- Plain bearing for the slow-swinging pivots of a small excavator's blade and tool linkage.
- Runs on a hardened, ground steel pin of 39.8 mm diameter.
- Sits in a steel boss bored 48 mm. The shortest boss is 46 mm long, and a dust seal takes the outer 5 mm at each end. Longer bosses hold two bushes with a grease space between them.
- Grease comes from a hole in the pin: in the short boss at mid-length of the bush, elsewhere from the space between the bushes.
- Worst load: 50 kN on one bush, from the tool cylinder and the digging force together.
- Mud, grit and water outside the seals; greased by hand.
- It must stay put in its boss without a screw, and be replaceable.
- 144 a year.

The short boss settles the length: 46 less two seal recesses leaves 36 mm, and one length then serves every pivot. I turn the bush from phosphor bronze tube in one chucking, so bore and outside run true. The outside is 48.09 mm, a 0.09 press in the 48 bore, which holds it without a screw. Pressing closes the bore by up to about that much, so a 40.0 bore still leaves at least 0.1 mm of play on the 39.8 pin.

A groove 6 wide and 0.8 deep runs round the middle of the bore. In the short boss it lies over the pin's grease hole and spreads the grease all round. It costs bearing length: with the 0.7 chamfers off too, 28.6 mm remain, and 50,000 / (40 × 28.6) = 44 MPa. That is high but fitting for greased bronze that only swings slowly. The chamfers also lead the bush into its boss.

The model, in OpenSCAD:

```openscad
// Bush 40.

$fn = 96;

bush = 48;
bush_long = 36;
BUSH_PRESS = 0.09;
GREASE_GROOVE = [6, 0.8];

d = 40;

long = bush_long;
wide = GREASE_GROOVE[0];
deep = GREASE_GROOVE[1];

// A tube with chamfered ends.
module sleeve(outer, bore, z0, z1, edge = 1) {
    a = bore / 2;
    b = outer / 2;
    rotate_extrude()
        polygon([
            [a + edge, z0], [b - edge, z0], [b, z0 + edge], [b, z1 - edge],
            [b - edge, z1], [a + edge, z1], [a, z1 - edge], [a, z0 + edge]
        ]);
}

difference() {
    sleeve(bush + BUSH_PRESS, d, -long, 0, 0.7);
    translate([0, 0, -long / 2])
        cylinder(r = d / 2 + deep, h = wide, center = true);
}
```
